- Inside a breaker's plastic trip bar, this small part is the edge that holds the latch until a fault turns the bar.
- Datum: the trip bar's axis, at mid-width; x toward the catch, z to the front; mm.
- Latch: its tail, 1.5 thick, ends at z -0.4, measured to its sharp corner, and pushes in the x direction with about 20 N, on a plane at x 6. The corner is rounded by 0.3, so the face is flat only from z 0.05 up.
- Release: the bar turns so that the catch moves toward the back. The tail must be free within 8°, and slides off under load at every trip.
- Trip bar: moulded round this part. Its shelf is 18.4 wide, reaches to x 9.5 and has its underside at z -2.5. Beyond 2.4 each side of the middle it rises to z 1.8; between, the latch needs free access.
- Contact is greased; low friction matters.
- One per breaker, 100,000 a year.

The latch's tail rubs across this edge under load at every trip, which plastic would not stand for long. I blank the catch from 0.8 mm C45 and harden it to 48 HRC. The smoother, rolled-over side of the cut faces the latch. Tumbling and a blackened surface that holds grease keep friction low.

Its top edge lies at z 0.4, so it overlaps the tail by 0.8 mm, measured to the tail's sharp corner. At 6 mm from the axis that takes 0.8 / 6 rad = 7.6° to clear, inside the 8° allowed. At full overlap the tail's rounded corner leaves 0.35 mm of flat face on the catch. The pressure is still modest for hardened steel: 20 N / (0.35 x 1.5 mm) = 38 MPa.

The plate is 14 mm wide but only 1.6 mm high at its sides. These wings lie buried under the raised parts of the bar, 4.6 mm on each side, and cannot pull out. Behind the plate, 2.7 mm of moulding takes the latch's push. A 4 mm wide foot reaches down to the shelf's underside, where the mould can support it.

CAD program (build123d, mm):

```python
"""Catch. The hard edge that holds the latch's tail; the moulding backs it."""

from build123d import *

TRIP_D = 5
CATCH_X = 6
CATCH = 0.8


def mirrored(half):
    """Corners (x, y, radius) of one half, closed by their image in the x axis."""
    return half + [(x, -y, r) for x, y, r in reversed(half)]


CATCH_OUTLINE = mirrored([(z, y, 0.4) for z, y in ((-TRIP_D / 2, -2), (-1.2, -2), (-1.2, -7), (CATCH / 2, -7))])
CUT = Mode.SUBTRACT
UPRIGHT = Plane((0, 0, 0), x_dir=(0, 0, 1), z_dir=(1, 0, 0))


def rounded(corners):
    with BuildSketch() as sketch:
        Polygon(*[c[:2] for c in corners], align=None)
        for x, y, radius in corners:
            if radius:
                fillet(sketch.vertices().sort_by_distance((x, y))[0], radius)
    return sketch.sketch


def plate(plane, corners, thickness, holes=(), mode=Mode.ADD):
    """Extrudes an outline with its holes (place, diameter) to both sides of a plane."""
    with BuildSketch(plane) as sketch:
        add(rounded(corners))
        for place, diameter in holes:
            with Locations(place):
                Circle(diameter / 2, mode=CUT)
    extrude(sketch.sketch, amount=thickness / 2, both=True, mode=mode)


with BuildPart() as catch:
    plate(UPRIGHT.offset(CATCH_X + CATCH / 2), CATCH_OUTLINE, CATCH)

result = catch.part
```
